- Transmits a diaphragm's lift to a valve; slides 38 mm.
- Datum: the stem's lower end, heights upward with the valve shut.
- Coupling: tapped M22 × 1.5, up to 32 mm. Two M22 × 1.5 nuts and a disc follow, up to 56 mm.
- Guide: bore 23.6 mm, from 94 to 158 mm.
- Two O-rings for a 23.5 mm stem, 22.5 mm inside when free, between 158 and 182 mm. The stem enters them from above.
- Diaphragm collar: underside at 198 mm, tapped M22 × 1.5 for 29 mm, with an O-ring for 20 mm at 242 mm (19 mm inside when free) and a set screw at 260 mm. It goes on from the top.
- Stop tube: tapped M18 × 1.5, from 272 mm.
- Pull: up to 36.5 kN. Air at 4.1 bar, outdoor damp.
- 200 a year.

Seals, collar and stop tube go on from the ends, and a thread could cut the O-rings that it passes. So the diameters step down from the sealing land in the middle.

The land is 23.5 mm, from 76 to 198 mm. The 22 mm thread below it passes freely through the 22.5 mm seals, and a 1.5 mm chamfer then leads them onto the land. Above the collar's thread the stem is 20 mm where its O-ring sits. The M18 tip passes that ring freely, and a 3 mm cone leads it on.

The land's upper end is the shoulder on which the collar stops. Reliefs 3 mm wide and 19.6 mm across let both M22 threads run out. They are the weakest sections that the pull passes through: 36,500 / 302 = 121 MPa.

The stem is 316 stainless, turned from ground bar, 290 mm long.

The model, in CadQuery:

```python
"""Actuator stem."""

import cadquery as cq

EDGE = 1  # usual chamfer
RELIEF_W, RELIEF = 3, 2.4  # thread relief: width, and depth on the diameter
ROD_Z, ROD_TOP, ROD_D, ROD_THREAD_D, ROD_THREAD_TOP, ROD_TAIL_D = 496, 786, 23.5, 22, 572, 20
ROD_TIP_D, ROD_LEAD_Z, ROD_LEAD_L = 18, 760, 3  # the top thread passes freely through the collar's O-ring, and a cone leads it on
COLLAR_Z = 694
ROD_SEAT_L = 26

low, seat, top, root = ROD_THREAD_TOP - ROD_Z, COLLAR_Z - ROD_Z, ROD_TOP - ROD_Z, ROD_THREAD_D - RELIEF
lead = ROD_LEAD_Z - ROD_Z

# corners of the half section (diameter, z)
corners = [
    (0, 0),
    (ROD_THREAD_D - 2 * EDGE, 0), (ROD_THREAD_D, EDGE),
    (ROD_THREAD_D, low - RELIEF_W), (root, low - RELIEF_W), (root, low),
    (ROD_D - 3 * EDGE, low), (ROD_D, low + 1.5 * EDGE),
    (ROD_D, seat), (root, seat), (root, seat + RELIEF_W), (ROD_THREAD_D, seat + RELIEF_W),
    (ROD_THREAD_D, seat + ROD_SEAT_L - EDGE), (ROD_TAIL_D, seat + ROD_SEAT_L),
    (ROD_TAIL_D, lead), (ROD_TIP_D, lead + ROD_LEAD_L),
    (ROD_TIP_D, top - EDGE), (ROD_TIP_D - 2 * EDGE, top),
    (0, top),
]

result = (
    cq.Workplane("XZ")
    .polyline([(d / 2, z) for d, z in corners])
    .close()
    .revolve(360, (0, 0), (0, 1))
)
```
